One motor closes both fingers of a robot gripper through this part, which must also hold the grip when power fails. Two bronze gear sectors of module 1, each with a 28 mm pitch radius, mesh from opposite sides, their pivots 35 mm either side of its axis. Take the pivots' height as zero, positive toward the fingertips. A ball bearing, 5 x 11 x 5 mm, begins at 14 mm. The motor's 4 mm shaft, with a flat, comes up to -12, out of a bracket whose face is at -21. The motor gives 0.15 N m, 0.3 at stall, at up to 600 rpm, and the sectors push along the axis with about 120 N in normal use. Plan for 1,000 a year.

The sectors' pitch radius and spacing leave a pitch diameter of 2 x (35 - 28) = 14 mm. A single thread of module 1 then has a lead angle of atan(1 / 14) = 4.1 degrees. It can't be driven backward once friction exceeds about 0.07, which steel on bronze normally does.

I turn it from 42CrMo4 bar and chase the thread with a form tool. Steel against bronze keeps the wear in the sectors. Blackening protects it.

The thread is 18 mm long and 16 mm across. Both ends are bevelled at 45 degrees to below the root, so the thread runs out blunt and 13 mm keep full height.

Above it, a 7 mm collar gives the bearing a shoulder, and a 5 mm journal takes its inner ring. Below, an 11 mm hub ends at -20, 1 mm clear of the bracket. Its 4 mm bore takes 8 mm of motor shaft, and an M3 set screw bears on the flat.

CAD program (FreeCAD, mm):

```python
"""Worm."""

import math

import FreeCAD as App
import Part
from FreeCAD import Vector

LEAD_IN = 0.5
PRESS = 0.02  # a quarter of this is the journal's interference in its bearing
OUTER_PIVOT = (35, 71)
PALM_AT = 85
WORM_BEARING = (5, 11, 5)
MODULE = 1
BACKLASH = 0.1
WORM_PITCH_D, WORM_L, WORM_HUB_D, WORM_TOP, WORM_SCREW_AT = 14, 18, 11, 51, 55
GEARMOTOR_SHAFT = 4

WORM_LEAD, FLANK = math.pi * MODULE, math.radians(20)
WORM_D, WORM_ROOT_D = WORM_PITCH_D + 2 * MODULE, WORM_PITCH_D - 2.5 * MODULE


def worm_gap(d):
    """Width of the worm's groove at a diameter."""
    return WORM_LEAD / 2 + BACKLASH + (d - WORM_PITCH_D) * math.tan(FLANK)


def worm_profile():
    """Both ends of the thread are bevelled at 45 degrees to below its root, so that it runs out blunt."""
    shoulder, collar_d, end, bevel = PALM_AT - OUTER_PIVOT[1], WORM_BEARING[0] + 2, WORM_L / 2, (WORM_D - WORM_HUB_D) / 2
    journal_r, tip, collar_edge = (WORM_BEARING[0] + PRESS / 4) / 2, shoulder + WORM_BEARING[2], 0.3
    journal = [
        (journal_r - LEAD_IN, tip),
        (journal_r, tip - LEAD_IN),
        (journal_r, shoulder),
        (collar_d / 2 - collar_edge, shoulder),
        (collar_d / 2, shoulder - collar_edge),
    ]
    thread = [(collar_d / 2, end), (WORM_HUB_D / 2, end), (WORM_D / 2, end - bevel), (WORM_D / 2, bevel - end), (WORM_HUB_D / 2, -end)]
    bottom = WORM_TOP - OUTER_PIVOT[1]
    hub = [(WORM_HUB_D / 2, bottom + LEAD_IN), (WORM_HUB_D / 2 - LEAD_IN, bottom)]
    return journal + thread + hub + [(0, bottom), (0, tip)]


def polygon(points):
    """Closed wire through (radius, z) points."""
    return Part.makePolygon([Vector(r, 0, z) for r, z in points + points[:1]])


corners = [(WORM_ROOT_D, -1), (WORM_ROOT_D, 1), (WORM_D + 0.6, 1), (WORM_D + 0.6, -1)]
groove = polygon([(d / 2, side * worm_gap(d) / 2) for d, side in corners])
helix = Part.Wire(Part.makeLongHelix(WORM_LEAD, 8 * WORM_LEAD, WORM_PITCH_D / 2, 0).Edges)
turns = helix.makePipeShell([groove], True, True)
if turns.Volume < 0:
    turns.reverse()
turns.translate(Vector(0, 0, -4 * WORM_LEAD))

half_section = Part.Face(polygon(worm_profile()))
half_section.rotate(Vector(0, 0, 0), Vector(0, 0, 1), 50)
worm = half_section.revolve(Vector(0, 0, 0), Vector(0, 0, 1), 360)
if worm.Volume < 0:
    worm.reverse()
worm = worm.cut(turns)

shaft_hole = Part.makeCylinder(GEARMOTOR_SHAFT / 2, 9 + 0.01, Vector(0, 0, WORM_TOP - OUTER_PIVOT[1] - 0.01))
screw_hole = Part.makeCylinder(3 / 2, 4.2 + 0.01, Vector(WORM_HUB_D / 2 + 0.01, 0, WORM_SCREW_AT - OUTER_PIVOT[1]), Vector(-1, 0, 0))
worm = worm.cut(shaft_hole).cut(screw_hole)

result = worm
Part.show(result)
```
